A standard servo hangs under the base plate of a claw, and four of these hold it there. Each one spans the 9 mm between the top of a servo ear and the underside of the plate.

An M3 screw comes in from each end: from above it reaches 3.5 mm into the part, from below 4.9 mm. The wall of the servo case stands 3.9 mm from the screw's axis. The ear holes lie 48.5 mm apart along the servo and 10 mm apart across it.

The servo's torque peaks at 1.47 N m about an upright axis; its weight is only 55 g. A separate pilot locates the servo, so these parts just clamp, but their ends must be square. The claw works indoors. Yearly need: 80,000.

A short round post with a thread in each end is bar work: turned, tapped and faced to length on an automatic lathe. Aluminium 6061-T6 is enough for the load. Over 48.5 mm the torque makes a couple of 1470 / 48.5 = 30 N, or 15 N a post. Bent between two clamped ends, each sees 15 × 4.5 = 68 N mm, about 3 MPa.

The two screws together reach 8.4 mm into a 9 mm part. Two blind threads would leave no room for tap run-out, so one M3 thread goes right through. The screws still end 0.6 mm apart.

The diameter is 6 mm. That leaves 1.5 mm of wall round the thread and 0.9 mm to the servo case. Chamfers of 0.3 mm on all rims lead the screws in and keep burrs off the seats.

The model, in CadQuery:

```python
"""Pillar. Tapped M3 right through."""

import cadquery as cq

M3 = 3
EDGE = 0.3  # lead-in chamfers
PILLAR_D, PILLAR_LENGTH = 6, 9  # the length sets the height over the plate of the crank on the servo's shaft; the servo's boss then stands 0.9 deep in the plate's pilot hole

result = (
    cq.Workplane("XY")
    .circle(PILLAR_D / 2)
    .circle(M3 / 2)
    .extrude(PILLAR_LENGTH)
    .edges("%CIRCLE")
    .chamfer(EDGE)
)
```
